- Job: watertight top of an uncrewed survey boat, 120 a year. Sun, spray, knocks.
- Datum: x starboard, y forward, z up from the hull joint.
- Hull flange: 7.5 mm wide round a plan 388 mm wide, 60 at the bow, y 9 to 721; notches 33 mm wide at x ±72, to y 30, where the flange is 1.5 mm wide.
- Openings: stern hatch 152 × 132 at (0, 125, 49); 124 mm hole at (0, 314, 49) for the collar of a 125 mm pipe that ends under the deck, the cover bearing 80 N; battery mouth 83 × 95 at (0, 472, 121), leaning 7.5° forward; bow hatch y 547 to 676, 184 wide narrowing to 42.
- 16 mm fittings with ring seals: (±83, 487, 112.5), (±122, 179, 92.5), and on the stem at z 72 and 42. 22 mm switch: (−164, 190, 78).
- Grips: centred at (±122.5, 320), undersides at z 87, two M5 bolts 194 mm apart, 77 N up each; fingers need 20 mm below.
- Screws: stern hatch, M4 at (±78.5, ±68.5) from its centre; pipe cover, M5 at (±64, ±56.5) from its centre; bow hatch, M4 at (±95, 545) and (0, 685); M3 at (±9.1, ±9.1) round the fittings at x ±83 and 122. The grips' bolts enter blocks glued under the deck, whose 8.6 mm pilots stand in its holes; each grip also needs a 4 mm wire hole.

The fittings sit at many heights, yet everything faces upward or outward, so one sheet can be drawn over one tool. At 120 a year a forming tool pays where an injection mould this size would not. I use ASA, which stands sunlight, with a 2 mm wall.

Every wall needs draft to leave the tool: 13° on the sides, 9° at the transom and 3° at the steepest, in the thruster notches. Most outer edges are rounded to 6 or 7 mm and most inner corners to 3 mm, so that the sheet does not thin sharply there.

The steps between bridge, shoulders, quarters and floor also stiffen the sheet. Under each grip a coaming stands at z 63, which leaves 87 − 63 = 24 mm for the fingers, and a hollow outboard lets the hand in. The aft fittings get flat seats, sunk 1.5 mm, for their ring seals. The router cuts the large openings, and a jig places the drilled holes.

The lower fitting on the stem is a range sensor, whose 30° beam should clear the water. It does not yet: the stem leans 13°, so the beam's lower edge points 15 − 13 = 2° down and meets the water 1.6 m ahead, where waves can pass for obstacles. The tool must give this fitting a flat seat that leans 16°, which lifts the edge 1° above level.

CAD program (FreeCAD, mm):

```python
"""Deck."""

import math
import FreeCAD as App
import Part
from FreeCAD import Vector


def tan(degrees):
    return math.tan(math.radians(degrees))


def four(x, y):
    """The corners of a rectangular pattern, from its half sizes."""
    return [(-x, -y), (x, -y), (-x, y), (x, y)]


def place(x, y, z=0, turn=(0, 0, 0)):
    """A placement, turned about its own x, y and z in that order."""
    rotation = (App.Rotation(Vector(1, 0, 0), turn[0])
                * App.Rotation(Vector(0, 1, 0), turn[1])
                * App.Rotation(Vector(0, 0, 1), turn[2]))
    return App.Placement(Vector(x, y, z), rotation)


SIDES = (-1, 1)  # port, starboard
FLIP = place(0, 0, 0, (180, 0, 0))
CLEAR = {2.5: 2.9, 3: 3.4, 4: 4.5, 5: 5.5}  # clearance holes
WALL = 2
HALF_BEAM, STERN, BOW, NOSE_HALF = 194, 9, 721, 30  # the seam's outline
SHEER_START, SHEER_TURN = 170, (126.5, 570)  # the side is straight to the first, then two tangent arcs
STERN_R, BOW_R = 22, 28
FLANGE, NOTCH_FLANGE = 7.5, 1.5
OVERRUN = 10  # the skins run past the seam before they are trimmed
DECK_DRAFT, DECK_TRANSOM_DRAFT = 13, 9
TRANSOM_RAKE = 3
THRUSTER_X, NOTCH_W, NOTCH_Y, NOTCH_R = 72, 33, 30, 4
FLOOR, FLOOR_BREAK, FLOOR_FALL = 49, 44, 23
QUARTER, QUARTER_BREAK, QUARTER_FALL, QUARTER_FRONT = 94, 148, 16.5, 240
COAMING, COAMING_FOOT, LEDGE = 63, 104, 34
BAY_FRONT, BAY_DRAFT = 400, 8
SHOULDER_Y, SHOULDER_Z, SHOULDER_FALL = 487, 112.5, 3.5
BRIDGE_Y, BRIDGE_Z, BRIDGE_FALL, BRIDGE_HALF = 472, 121, 7.5, 53
FORE_STEP = 533
EDGE_R, RIM_R, ROOT_R = 7, 6, 3
FITTING_X, FITTING_Y, FITTING_SEAT, FITTING_SINK = 122, 179, 28, 1.5  # sounder socket and aft antenna
FACET_X, FACET_Z, FACET_LEAN, BUTTON_Y = 164, 78, 36, 190
CAMERA_Z = 72
SENSOR_Z = 42  # 57 above the laden waterline; with the stem's 13 degree lean, its 30 degree beam first meets the water 1.6 m ahead
JIG_HOLES, JIG_PIN = [(-HALF_BEAM - 4, 100), (HALF_BEAM + 4, 100), (0, BOW + 4)], 3  # pins align the flanges while the glue sets
PANEL_HOLE, BUTTON_HOLE = 16.2, 22.2  # for 16 and 22 mm panel fittings
PLATE = 3
GASKET_FITTED = 1.6
HATCH_Y = 125
HATCH_OPENING, HATCH_OPENING_R = (152, 132), 20
HATCH_SCREWS = four(78.5, 68.5)
WELL_Y = 314
WELL_HOLE = 124
PILOT_PLAY = 0.2
PILOT_HOLE = {4: 8, 5: 9}
WELL_SCREWS = four(64, 56.5)
FORE_OPENING = [(92, 12), (63, 84), (21, 141)]
FORE_SCREWS = [(-95, 10), (95, 10), (0, 150.5)]
ANTENNA_X = 83
N_HOLE = 16
N_SCREWS = four(9.1, 9.1)
HANDLE_X, HANDLE_Y, HANDLE_Z, HANDLE_YAW, HANDLE_PITCH = 122.5, 320, 80, 8.3, 4.6
HANDLE_BOLTS = [(15, -95), (12, 99)]
HANDLE_WIRE = (3.5, -96)
WIRE_BORE = 4
CASE = (77, 89)
CASE_R = 5
MOUTH_GAP = 1.5
MOUTH_WALL = 1.5


def shoulder_z(y):
    return SHOULDER_Z - (y - SHOULDER_Y) * tan(SHOULDER_FALL)


AT_HATCH = place(0, HATCH_Y, FLOOR)
AT_WELL = place(0, WELL_Y, FLOOR)
FORE_SINK = PLATE + GASKET_FITTED
AT_FORE = place(0, FORE_STEP + 2, shoulder_z(FORE_STEP + 2) - FORE_SINK, (-SHOULDER_FALL, 0, 0))
AT_BATTERY = place(0, BRIDGE_Y, BRIDGE_Z, (-BRIDGE_FALL, 0, 0))
AT_ANTENNAS = [*(place(side * ANTENNA_X, SHOULDER_Y, SHOULDER_Z, (-SHOULDER_FALL, 0, 0)) for side in SIDES),
               place(FITTING_X, FITTING_Y, QUARTER - FITTING_SINK)]
AT_SOUNDER_SOCKET = place(-FITTING_X, FITTING_Y, QUARTER - FITTING_SINK)
AT_BUTTON = place(-FACET_X, BUTTON_Y, FACET_Z, (0, FACET_LEAN - 90, 0))
AT_CAMERA, AT_SENSOR = (place(0, BOW - z * tan(DECK_DRAFT), z, (DECK_DRAFT - 90, 0, 0)) for z in (CAMERA_Z, SENSOR_Z))
AT_HANDLE = {side: place(side * HANDLE_X, HANDLE_Y, HANDLE_Z, (HANDLE_PITCH, 0, side * HANDLE_YAW)) for side in SIDES}


def polygon(points):
    return Part.Face(Part.makePolygon([*points, points[0]]))


def across(corners, start=0, end=230):
    """A side view (y, z) carried across the boat."""
    return polygon([Vector(start, y, z) for y, z in corners]).extrude(Vector(end - start, 0, 0))


def along(corners, start=-50, end=800):
    """An end view (x, z) carried along the boat."""
    return polygon([Vector(x, start, z) for x, z in corners]).extrude(Vector(0, end - start, 0))


def rounded_rectangle(width, length, r, centre):
    """A level wire around its centre."""
    x, y = width / 2, length / 2
    m = r * (1 - math.sqrt(0.5))
    points = [(x, r - y), (x, y - r), (x - m, y - m),
              (x - r, y), (r - x, y), (m - x, y - m),
              (-x, y - r), (-x, r - y), (m - x, m - y),
              (r - x, -y), (x - r, -y), (x - m, m - y)]
    points = [centre + Vector(px, py, 0) for px, py in points]
    points.append(points[0])
    edges = []
    for i in (0, 3, 6, 9):
        edges.append(Part.LineSegment(points[i], points[i + 1]).toShape())
        edges.append(Part.Arc(points[i + 1], points[i + 2], points[i + 3]).toShape())
    return Part.Wire(edges)


def with_mirror(half):
    """Both sides of the boat, from one."""
    return half.fuse(half.mirror(Vector(0, 0, 0), Vector(1, 0, 0))).removeSplitter()


def creases(part, convex, where):
    """The sharp outside (convex) or inside edges of a solid."""
    found = []
    for edge in part.Edges:
        if edge.Degenerated:
            continue
        point = edge.valueAt(edge.getParameterByLength(edge.Length / 2))
        if not where(point):
            continue
        faces = part.ancestorsOfType(edge, Part.Face)
        if len(faces) == 2:
            a, b = (face.normalAt(*face.Surface.parameter(point)) for face in faces)
            if math.degrees(a.getAngle(b)) > 3:
                beside = point + (a - b).normalize() * 0.2
                if part.isInside(beside, 1e-6, False) != convex:
                    found.append(edge)
    return found


def fillet(part, radius, convex, where=lambda point: True):
    return part.makeFillet(radius, creases(part, convex, where))


def within_seam(bottom, top, side_draft=0, transom_draft=0, grow=0):
    """Starboard half: the seam's outline, grown and drafted upward, with rounded corners."""
    up = Vector(0, 0, 1)
    start, turn, nose = Vector(HALF_BEAM, SHEER_START, 0), Vector(*SHEER_TURN, 0), Vector(NOSE_HALF, BOW, 0)

    # centres of the two tangent arcs
    run = turn - start
    waist = start - Vector(run.dot(run) / (-2 * run.x), 0, 0)
    waist_angle = math.degrees(math.atan2(turn.y - waist.y, turn.x - waist.x))
    inward = (waist - turn).normalize()
    run = nose - turn
    shoulder = turn + inward * (run.dot(run) / (2 * run.dot(inward)))

    # the section is carried along the side, past stern and bow
    side = lambda z: HALF_BEAM + grow - z * tan(side_draft)
    section = polygon([Vector(x, SHEER_START, z) for x, z in
                       [(-20, bottom), (side(bottom), bottom), (side(top), top), (-20, top)]])
    body = section.extrude(Vector(0, -200, 0)).multiFuse([
        section.revolve(waist, up, waist_angle),
        section.rotated(waist, up, waist_angle).revolve(shoulder, up, 45),
    ]).removeSplitter()

    stern = lambda z: STERN - grow + z * tan(transom_draft)
    bow = lambda z: BOW + grow - z * tan(side_draft)
    body = body.common(across([(stern(bottom), bottom), (bow(bottom), bottom), (bow(top), top), (stern(top), top)]))

    uprights = lambda: [e for e in body.Edges if e.BoundBox.ZLength > 1 and e.CenterOfMass.x > 1]
    body = body.makeFillet(STERN_R + grow, [e for e in uprights() if e.CenterOfMass.y < 60])
    body = body.makeFillet(BOW_R + grow, [e for e in uprights() if e.CenterOfMass.y > BOW - 40])
    return body


def flange():
    """The glue flange that both shells are trimmed to."""
    half = within_seam(0, WALL, grow=FLANGE)
    notch = rounded_rectangle(NOTCH_W - 2 * NOTCH_FLANGE, 2 * (NOTCH_Y - NOTCH_FLANGE), 6.5, Vector(THRUSTER_X, 0, -1))
    return with_mirror(half.cut(Part.Face(notch).extrude(Vector(0, 0, WALL + 2))))


def side_limit(z):
    """The deck's blocks are modelled to just outside its side."""
    return HALF_BEAM + 4 - z * tan(DECK_DRAFT)


def on_deck(point):
    return 0.01 < point.x < side_limit(point.z) - 0.01 and point.z > 0.1 - OVERRUN and -9.9 < point.y < 739.9


def within_side():
    return along([(0, -OVERRUN), (side_limit(-OVERRUN), -OVERRUN), (side_limit(150), 150), (0, 150)], -10, 740)


def handle_seat(y):
    return (y, HANDLE_Z + (y - HANDLE_Y) * tan(HANDLE_PITCH))


def deck_floor():
    """Starboard half: the floor under hatch and well plate, the thruster notch, and the coaming under the handle."""
    low, notch_x = -OVERRUN, THRUSTER_X - NOTCH_W / 2
    floor = across([(-10, low), (-10, FLOOR - (FLOOR_BREAK + 10) * tan(FLOOR_FALL)), (FLOOR_BREAK, FLOOR), (420, FLOOR), (420, low)],
                   0, 112)
    floor = fillet(floor, 20, True, lambda p: abs(p.y - FLOOR_BREAK) < 0.1)
    lean = tan(TRANSOM_RAKE)
    notch = along([(notch_x - low * lean, low), (notch_x - 60 * lean, 60), (230, 60), (230, low)]).common(
        across([(-20, low), (NOTCH_Y + low * lean, low), (NOTCH_Y + 60 * lean, 60), (-20, 60)]))
    floor = floor.cut(notch)
    floor = fillet(floor, NOTCH_R, False)
    floor = fillet(floor, EDGE_R, True, lambda p: on_deck(p) and p.y < 40 and p.x < 111)
    coaming = along([(COAMING_FOOT, low), (COAMING_FOOT, FLOOR), (COAMING_FOOT + 14, COAMING), (230, COAMING), (230, low)], 225, 420)
    floor = floor.fuse(coaming).removeSplitter()
    hollow = along([(26, 70), (33, LEDGE), (160, LEDGE), (160, 70)], -130, 130)  # the hollow for the hand
    floor = floor.cut(hollow.transformed(place(HANDLE_X, HANDLE_Y, 0, (0, 0, HANDLE_YAW)).toMatrix()))
    floor = floor.common(within_side()).removeSplitter()
    for convex in (False, True):
        floor = fillet(floor, 8, convex, lambda p: on_deck(p) and abs(p.y - HANDLE_Y) < 8 and p.z > 30)
    return floor


def deck_quarter():
    """The raised starboard quarter, with the button's facet, the handle's aft seat and the seat of a deck fitting."""
    low, wall_x, lean = -OVERRUN, THRUSTER_X + NOTCH_W / 2, tan(FACET_LEAN)
    quarter = across([(-10, low), (-10, QUARTER - (QUARTER_BREAK + 10) * tan(QUARTER_FALL)), (QUARTER_BREAK, QUARTER),
                      (QUARTER_FRONT, QUARTER), (QUARTER_FRONT + 28, low)])
    quarter = fillet(quarter, 40, True, lambda p: abs(p.y - QUARTER_BREAK) < 0.1)
    quarter = quarter.common(along([(wall_x + low * tan(5), low), (wall_x + 100 * tan(5), 100), (230, 100), (230, low)]))
    facet = along([(FACET_X + (FACET_Z - 21) * lean, 21), (FACET_X - (100 - FACET_Z) * lean, 100), (230, 100), (230, 21)]).common(
        across([(158, 100), (176, 21), (300, 21), (300, 100)]))
    quarter = quarter.cut(facet)
    handle = along([(124, 60), (118, 100), (230, 100), (230, 60)]).common(
        across([(208, 100), handle_seat(212), handle_seat(300), (300, 100)]))
    quarter = quarter.cut(handle)
    quarter = quarter.common(within_side()).removeSplitter()
    quarter = fillet(quarter, ROOT_R, False, on_deck)
    quarter = fillet(quarter, EDGE_R, True, on_deck)
    rise = 2 * FITTING_SINK
    spread = rise * tan(62)
    centre = Vector(FITTING_X, FITTING_Y, QUARTER - FITTING_SINK)
    wide = FITTING_SEAT + 2 * spread
    quarter = quarter.cut(Part.makeLoft([rounded_rectangle(FITTING_SEAT, FITTING_SEAT, 4, centre),
                                         rounded_rectangle(wide, wide, 4 + spread, centre + Vector(0, 0, rise))], True, True))
    at_seat = lambda p: max(abs(p.x - FITTING_X), abs(p.y - FITTING_Y)) < 20 and p.z > 90
    quarter = fillet(quarter, ROOT_R, False, at_seat)
    quarter = fillet(quarter, 4, True, at_seat)
    return quarter


def deck_fore():
    """Starboard half: the antenna shoulder, the battery bridge, the handle's forward seat and the fore hatch's seat."""
    low, seat = -OVERRUN, lambda y: (y, shoulder_z(y) - FORE_SINK)
    fore = across([(380, low), (380, shoulder_z(380)), (740, shoulder_z(740)), (740, low)])
    bridge = along([(0, 0), (BRIDGE_HALF, 0), (BRIDGE_HALF + 24, -30), (0, -30)], -85, 80)
    fore = fore.fuse(bridge.transformed(AT_BATTERY.toMatrix())).removeSplitter()
    fore = fore.cut(across([(FORE_STEP - 25, seat(FORE_STEP)[1] + 35), seat(FORE_STEP), seat(750), (750, 150)]))
    front = lambda z: (BAY_FRONT + (z - FLOOR) * tan(BAY_DRAFT), z)
    fore = fore.cut(across([(300, -20), front(-20), front(160), (300, 160)], -10, 240))
    handle = along([(94, 80), (88, 130), (230, 130), (230, 80)]).common(
        across([(380, 130), handle_seat(380), handle_seat(432), (443, 130)]))
    fore = fore.cut(handle)
    fore = fore.common(within_side()).removeSplitter()
    fore = fillet(fore, ROOT_R, False, lambda p: on_deck(p) and p.y < FORE_STEP - 3)
    fore = fillet(fore, EDGE_R, True, on_deck)
    fore = fillet(fore, ROOT_R, False, on_deck)
    return fore


def deck_skin():
    skin = deck_floor().multiFuse([deck_quarter(), deck_fore()]).removeSplitter()
    skin = fillet(skin, ROOT_R, False, on_deck)
    skin = skin.common(within_seam(-OVERRUN, 135, DECK_DRAFT, DECK_TRANSOM_DRAFT)).removeSplitter()
    skin = fillet(skin, RIM_R, True, lambda p: p.x > 0.01 and p.z > 0.1 - OVERRUN)
    return with_mirror(skin).Solids[0]


def room_in(skin):
    """The inside of a shell, which is the face of its forming tool."""
    return skin.makeOffsetShape(-WALL, 0.0001, inter=True)


def fore_opening(edge, radius, y, z, height):
    """The fore hatch's opening: straight aft and forward, an arc at each side."""
    starboard = [Vector(px, y + py, z) for px, py in edge]
    port = [Vector(-px, y + py, z) for px, py in reversed(edge)]
    outline = Part.Wire([Part.Arc(*starboard).toShape(),
                         Part.LineSegment(starboard[-1], port[0]).toShape(),
                         Part.Arc(*port).toShape(),
                         Part.LineSegment(port[-1], starboard[0]).toShape()])
    opening = Part.Face(outline).extrude(Vector(0, 0, height))
    return opening.makeFillet(radius, [e for e in opening.Edges if e.BoundBox.ZLength > height / 2])


def deck_openings():
    """What the router cuts out of the deck, 12 up and down from the deck there."""
    up = Vector(0, 0, 24)
    hatch = Part.Face(rounded_rectangle(*HATCH_OPENING, HATCH_OPENING_R, Vector(0, HATCH_Y, FLOOR - 12))).extrude(up)
    well = Part.makeCylinder(WELL_HOLE / 2, 24, Vector(0, WELL_Y, FLOOR - 12))
    grow = MOUTH_GAP + MOUTH_WALL + PILOT_PLAY
    width, length = (size + 2 * grow for size in CASE)
    battery = Part.Face(rounded_rectangle(width, length * math.cos(math.radians(BRIDGE_FALL)) + WALL * tan(BRIDGE_FALL),
                                          CASE_R + grow, Vector(0, BRIDGE_Y - 0.1, BRIDGE_Z - 12))).extrude(up)
    fore = fore_opening(FORE_OPENING, 22, AT_FORE.Base.y, shoulder_z(610) - FORE_SINK - 12, 24)
    return [hatch, well, battery, fore]


def deck_holes():
    """What is drilled in a jig: (place on the outer face, diameter)."""
    holes = [(AT_HATCH * place(x, y), CLEAR[4]) for x, y in HATCH_SCREWS]
    holes += [(AT_WELL * place(x, y), CLEAR[5]) for x, y in WELL_SCREWS]
    holes += [(AT_FORE * place(x, y), CLEAR[4]) for x, y in FORE_SCREWS]
    for at in AT_ANTENNAS:
        holes += [(at, N_HOLE), *((at * place(x, y), CLEAR[3]) for x, y in N_SCREWS)]
    for side in SIDES:
        holes += [(AT_HANDLE[side] * place(side * x, y), PILOT_HOLE[5]) for x, y in HANDLE_BOLTS]
        holes += [(AT_HANDLE[side] * place(side * HANDLE_WIRE[0], HANDLE_WIRE[1]), WIRE_BORE)]
    holes += [(place(x, y) * FLIP, JIG_PIN) for x, y in JIG_HOLES]
    return holes + [(AT_BUTTON, BUTTON_HOLE), *((at, PANEL_HOLE) for at in (AT_SOUNDER_SOCKET, AT_CAMERA, AT_SENSOR))]


def drills(holes):
    return [Part.makeCylinder(d / 2, WALL + 2, Vector(0, 0, -WALL - 1)).transformed(at.toMatrix()) for at, d in holes]


skin = deck_skin()
deck = skin.common(Part.makeBox(500, 800, 200, Vector(-250, -30, 0)))
deck = deck.fuse(flange()).removeSplitter()
deck = deck.cut(room_in(skin))
deck = deck.cut(deck_openings())
deck = deck.cut(drills(deck_holes()))

result = deck.removeSplitter()
Part.show(result)
```
